- Left half of the outer skin of a life-size dinosaur's tail. It must look scaly and folded, and be soft to touch.
- Datum: the tail's upright pivot axis, the body's middle plane and the ground.
- Runs from 110 mm ahead of the axis to a tip about 1.8 m behind it, 1 m above ground. Meets the right half on the middle plane.
- At the axis it moves inside the body's opening: 298 mm to the side, from 918 to 1,747 mm high.
- A steel frame inside carries all loads. The outside of its side rod lies 222, 137 and 69 mm from the middle plane at 183, 718 and 1,328 mm behind the axis. Its top rod runs along the middle plane, with its upper side 1,608, 1,324 and 1,111 mm high at the same places. The skin is fixed to both.
- A stretch cover grips the skin 100 to 115 mm behind the axis.
- Swings 15 degrees each way, outdoors. 40 a year.

The skin only has to keep its shape between rods, so it is moulded foam with a rubber coat. At 40 a year a mould pays in repeatable seams. Splitting on the middle plane lets the half leave the mould sideways. The scales, up to about 2.8 mm high, are raised in that same direction so that they don't catch.

The wall is 38 to 40 mm over the thick part and thins towards the tip, where there is no room for more. The inside is set so that the side rod presses 4 to 9 mm into the foam and the top rod 2 to 9 mm, which gives the glue firm contact.

At the pivot axis the half is 280 mm wide, 18 mm clear of the body's opening at rest. Ahead of the axis it narrows to 260 mm, close to an arc about the pivot, so the hidden end doesn't swing out into the body. Just behind the axis the skin needs that room at full swing. At 1,040 mm high the opening is 211 mm to the side; with only 10 mm of room at rest the smooth skin would swing out to 207 mm there, a raised fold from 30 mm behind the axis would add 7 mm and the scales 2 mm, which is 5 mm too much. So that fold starts 115 mm behind the axis, and at the axis and ahead of it the skin is drawn in by 8 mm at the side and underneath. With its scales it swings out to 202 mm, 9 mm clear. The top lies 9 mm below the opening's and doesn't rise in the swing, so it keeps its height. The right half is the mirror image, so the seams match. Raised and cut folds run along the side and fade out at the edges, where the halves must match.

The model, in CadQuery:

```python
"""Tail skin left. The tail's pivot axis stands at x = 900, y = 0, and the tip points to +x; the middle plane is y = 0, the left side -y, the ground z = 0."""

import math
import cadquery as cq

Y = cq.Vector(0, 1, 0)
TAIL = [
    # the first two rows lie far enough in to clear the rim of the body's opening at full swing
    (790, 1735, 790, 953, 260, 25, 0),
    (900, 1738, 900, 934, 280, 38, 0),
    (1083, 1645, 1083, 920, 258, 40, 0),
    (1323, 1505, 1323, 920, 215, 40, 0),
    (1618, 1356, 1618, 908, 168, 38, 0),
    (1919, 1237, 1919, 896, 128, 35, 0),
    (2228, 1132, 2228, 898, 90, 30, 0),
    (2492, 1067, 2492, 918, 58, 25, 0),
    (2640, 1028, 2640, 952, 32, 18, 0),
    (2695, 1008, 2695, 976, 15, 10, 0),
    (2708, 997, 2708, 987, 5, 3, 0),
]
TAIL_FOLDS = [
    (26, 15, (1015, 1040), (1300, 1030), (1700, 985), (2100, 962), (2420, 970)),  # starts behind the part that swings into the body
    (22, -8, (950, 990), (1300, 980), (1700, 945), (2000, 925)),
    (20, -10, (930, 1120), (990, 1230), (1090, 1310)),
    (20, -9, (980, 1090), (1080, 1190), (1190, 1250)),
    (20, -8, (1100, 1080), (1200, 1160), (1290, 1230)),
    (20, -6, (1260, 1080), (1340, 1150), (1400, 1240)),
]
SCALE_RISE = 0.14  # of the net's step


def blend(rows, t):
    """The row at place t of a smooth run through the rows; whole t gives the rows themselves."""
    k = max(0, min(int(t), len(rows) - 2))
    s, out = t - k, []
    for i in range(len(rows[0])):
        b, c = rows[k][i], rows[k + 1][i]
        before, here, after = (b - rows[k - 1][i] if k else c - b), c - b, (rows[k + 2][i] - c if k + 2 < len(rows) else c - b)
        p, q = (2 * u * v / (u + v) if u * v > 0 else 0 for u, v in ((before, here), (here, after)))
        out.append((1 + 2 * s) * (1 - s) ** 2 * b + s * (1 - s) ** 2 * p + s * s * (3 - 2 * s) * c + s * s * (s - 1) * q)
    return out


def flow(points, t):
    """The point at place t of a fair curve through the points."""
    k = max(0, min(int(t), len(points) - 2))
    s, b, c = t - k, points[k], points[k + 1]
    a = points[k - 1] if k else [2 * u - v for u, v in zip(b, c)]
    d = points[k + 2] if k + 2 < len(points) else [2 * v - u for u, v in zip(b, c)]
    return [q + s * (r - p + s * (2 * p - 5 * q + 4 * r - w + s * (3 * (q - r) + w - p))) / 2 for p, q, r, w in zip(a, b, c, d)]


def spread(first, last, count):
    return [first + (last - first) * k / (count - 1) for k in range(count)]


def pairwise(items):
    return list(zip(items, items[1:]))


def paced(point, first, last, count):
    """Places between first and last at which the curve point(t) is cut into nearly even steps."""
    fine = spread(first, last, 200)
    run = [0]
    for a, b in pairwise(fine):
        run.append(run[-1] + math.dist(point(a), point(b)))
    run = [r + 0.25 * run[-1] * k / 199 for k, r in enumerate(run)]
    spots = [(min(sum(r <= s for r in run), 199) - 1, s) for s in spread(0, run[-1], count)]
    return [fine[k] + (fine[k + 1] - fine[k]) * (s - run[k]) / (run[k + 1] - run[k]) for k, s in spots]


def outward(surface, u, v):
    """The unit normal of surface(u, v)."""
    along = cq.Vector(surface(u + 0.002, v)) - cq.Vector(surface(u - 0.002, v))
    across = cq.Vector(surface(u, v + 0.002)) - cq.Vector(surface(u, v - 0.002))
    return across.normalized().cross(along.normalized()).normalized()


def relief(folds):
    """The height of the folds over the smooth skin, as a function of x and z."""
    lines = []
    for width, height, *points in folds:
        line = [flow(points, t) for t in spread(0, len(points) - 1, 3 * len(points) - 2)]
        lines.append((width, height, line, [(min(c) - 2.6 * width, max(c) + 2.6 * width) for c in zip(*line)]))

    def height_at(x, z):
        total = 0
        for width, height, line, ((x0, x1), (z0, z1)) in lines:
            if x0 < x < x1 and z0 < z < z1:
                near = []
                for k, ((ax, az), (bx, bz)) in enumerate(pairwise(line)):
                    s = max(0, min(1, ((x - ax) * (bx - ax) + (z - az) * (bz - az)) / ((bx - ax) ** 2 + (bz - az) ** 2)))
                    near.append((math.hypot(x - ax - s * (bx - ax), z - az - s * (bz - az)), (k + s) / (len(line) - 1)))
                away, share = min(near)
                total += height * math.exp(-((away / width) ** 2)) * (0.3 + 0.7 * max(0, math.sin(math.pi * share)) ** 0.7)
        return total

    return height_at


def staggered(vs, row):
    """The places across one row of a net; they lie half a step from those of the next row."""
    return [vs[0], *(v + (vs[1] - vs[0]) * (row % 2 - 0.5) / 2 for v in vs[1:-1]), vs[-1]]


def carved(surface, us, vs, folds, calm=2.5):
    """A net of points on the surface, raised and cut by the folds, which die out at its edges."""
    height_at, net = relief(folds), []
    for i, u in enumerate(us):
        net.append([])
        for j, v in enumerate(staggered(vs, i)):
            point = cq.Vector(surface(u, v))
            fade = min(1, min(i, len(us) - 1 - i, j, len(vs) - 1 - j) / calm)
            height = height_at(point.x, point.z) * fade * fade * (3 - 2 * fade)
            net[-1].append(point + outward(surface, u, v) * height if abs(height) > 0.01 else point)
    return net


def scaly(net, pull=Y * -1):
    """Lifts every third point of a net the way it leaves its mould, which gives six-sided scales."""
    lifted = [list(row) for row in net]
    for i in range(1, len(net) - 1):
        for j in range(3 - 2 * (i % 2), len(net[0]) - 1, 3):
            step = min((net[i + 1][j] - net[i - 1][j]).Length, (net[i][j + 1] - net[i][j - 1]).Length) / 2
            lifted[i][j] = lifted[i][j] + pull * (SCALE_RISE * step)
    return lifted


def rims(net):
    """The four borders of a net, as lists of points: first row, last row, first column, last column."""
    return [net[0], net[-1], [row[0] for row in net], [row[-1] for row in net]]


def facet(corners):
    return cq.Face.makeFromWires(cq.Wire.makePolygon(corners, close=True))


def sewn(facets):
    return cq.Solid.makeSolid(cq.Shell.makeShell([facet(corners) for corners in facets]))


def closed(facets):
    """The solid within the facets, each given by its corners."""
    solid = sewn(facets)
    return solid if solid.Volume() > 0 else sewn([corners[::-1] for corners in facets[::-1]])  # an inside-out solid is built again from its turned faces


def triangles(low, high, k, turn):
    """The two facets between points k - 1 and k of two rows; turn picks the diagonal."""
    a, b, c, d = low[k - 1], low[k], high[k], high[k - 1]
    return [(a, b, c), (a, c, d)] if turn % 2 else [(a, b, d), (b, c, d)]


def band(line, room):
    """Facets between two lines of points, each closed by the shorter of the two rungs that could come next."""
    i, k, facets = 0, 0, []
    while i < len(line) - 1 or k < len(room) - 1:
        if k == len(room) - 1 or i < len(line) - 1 and (line[i + 1] - room[k]).Length < (line[i] - room[k + 1]).Length:
            facets.append((line[i], line[i + 1], room[k]))
            i += 1
        else:
            facets.append((line[i], room[k], room[k + 1]))
            k += 1
    return facets


def skin(outer, inner):
    """The solid between the outer net and a room, whose net takes every few of its rows and columns."""
    facets = [f for i, (low, high) in enumerate(pairwise(outer)) for k in range(1, len(low)) for f in triangles(low, high, k, i)]
    facets += [f for low, high in pairwise(inner) for k in range(1, len(low)) for f in triangles(low, high, k, k)]
    return closed(facets + [f for line, room in zip(rims(outer), rims(inner)) for f in band(line, room)])


def picks(count, fewer):
    return [round(k) for k in spread(0, count - 1, fewer)]


def thinned(places, fewer, inset=(0, 0)):
    """Every few of the places, with the first and the last moved in."""
    few = [places[k] for k in picks(len(places), fewer)]
    return [few[0] + inset[0], *few[1:-1], few[-1] - inset[1]]


def trunk(rows, inside=False):
    """The left side of a trunk as a surface: u runs through the rows, v from the spine (0) to the belly (pi)."""

    def point(u, v):
        x1, z1, x0, z0, half, wall, bow = blend(rows, u)
        share = math.cos(v) * (0.5 - inside * wall / math.hypot(x1 - x0, z1 - z0))
        return (x0 + x1) / 2 + (x1 - x0) * share + bow * (1 - 4 * share * share), -(half - inside * wall) * math.sin(v), (z0 + z1) / 2 + (z1 - z0) * share

    return point


def trunk_skin(rows, folds, step):
    """A trunk's skin; the ends of its room lie a little in, for draft."""
    first, last = 0, len(rows) - 1
    out, room = trunk(rows), trunk(rows, True)
    length = math.dist(out(first, math.pi / 2), out(last, math.pi / 2))
    us = paced(lambda u: out(u, math.pi / 2), first, last, max(12, round(length / step[0])))
    girth = max(r[4] + (r[1] - r[3]) / 2 for r in rows) / 2 * math.pi
    rim = [2 / math.dist(out(u, math.pi / 2), out(u + d, math.pi / 2)) for u, d in ((first, 1), (last, -1))]
    vs = spread(0, math.pi, max(9, round(girth / step[1])))
    room_us = thinned(us, max(7, round(length / 110)), rim)
    room_vs = thinned(vs, min(13, len(vs) // 2 + 1))
    return skin(scaly(carved(out, us, vs, folds)), [[cq.Vector(room(u, v)) for v in room_vs] for u in room_us])


result = cq.Workplane(obj=trunk_skin(TAIL, TAIL_FOLDS, (18, 31)))
```
